- 220 a year are needed, eleven for each girder.
- The part ties two lattice rods to a chord of a carbon girder; all joints are bonded.
- Chord: round carbon tube, 32 mm outside, running straight past.
- Rods: solid carbon, 10 mm. Both lie in one plane with the chord, at 53.75° to it, leaning opposite ways. Their axes cross on the chord's axis, and each rod ends 28 mm from that crossing.
- Rod force: up to 400 N, push or pull.
- The next lug on the same chord is 280 mm away.
- Used indoors.

With 220 a year, the shape should come mostly from the stock. I have a 6063 bar extruded, 18 mm wide, with a saddle of 32.2 mm diameter along its underside and its top 42 mm from the chord's axis. A saw then makes two mitres, and a jig guides two holes.

Each mitre is square to its rod, 43 mm from the crossing, so the drill enters a flat face. The lug ends up about 31 mm long at its top and 109 mm at its foot. That long foot spreads the rods' pull along the chord.

The holes are 10.2 mm for a 0.2 mm glue gap and 15 mm deep. At 400 N the bond carries 400 / (π × 10 × 15) = 0.85 MPa. About 4 mm of metal stays on either side of the rod, and the hole ends about 3.5 mm short of the saddle. Because the axes cross on the chord's, the rods don't twist it.

CAD program (CadQuery, mm):

```python
"""Slope lug."""

import math
import cadquery as cq

DRILL_POINT = 118
LEAD = 0.5  # lead-in of the rod holes
BOND = 0.2  # glue gap, on the diameter
BAY = 270
SLOPE_BAY = BAY * math.sqrt(2)
CHORD_D = 32
SADDLE_R = (CHORD_D + BOND) / 2
ROD_D = 10
LUG_STEP = 280
LUG_T = 18
LUG_TIP = 42
LUG_SEAT = 15
SLOPE_LUG_FACE = 43
SLOPE_ROD_ANGLE = math.degrees(math.atan2(SLOPE_BAY, LUG_STEP))


def drilled(d, depth, lead, top):
    """A drill along Z with its mouth at the height top."""
    r = d / 2
    return (
        cq.Workplane("XZ", origin=(0, 0, top))
        .polyline([(0, 0), (r + lead, 0), (r, -lead), (r, -depth), (0, -depth - point_of(d))])
        .close()
        .revolve(360, (0, 0), (0, 1))
    )


def point_of(d):
    return d / 2 / math.tan(math.radians(DRILL_POINT / 2))


def half_length(z):
    """Half the lug's length at height z, out to the face square to the rod."""
    a = math.radians(angle)
    return (face - z * math.sin(a)) / math.cos(a)


angle = SLOPE_ROD_ANGLE
face = SLOPE_LUG_FACE

foot = half_length(0)
tip = half_length(LUG_TIP)

block = (
    cq.Workplane("YZ")
    .polyline([(-foot, 0), (foot, 0), (tip, LUG_TIP), (-tip, LUG_TIP)])
    .close()
    .extrude(LUG_T / 2, both=True)
)
saddle = cq.Workplane("XZ").circle(SADDLE_R).extrude(2 * face, both=True)
block = block.cut(saddle)

drill = drilled(ROD_D + BOND, LUG_SEAT, LEAD, face)
for side in (-1, 1):
    block = block.cut(drill.rotate((0, 0, 0), (1, 0, 0), -side * (90 - angle)))

result = block
```
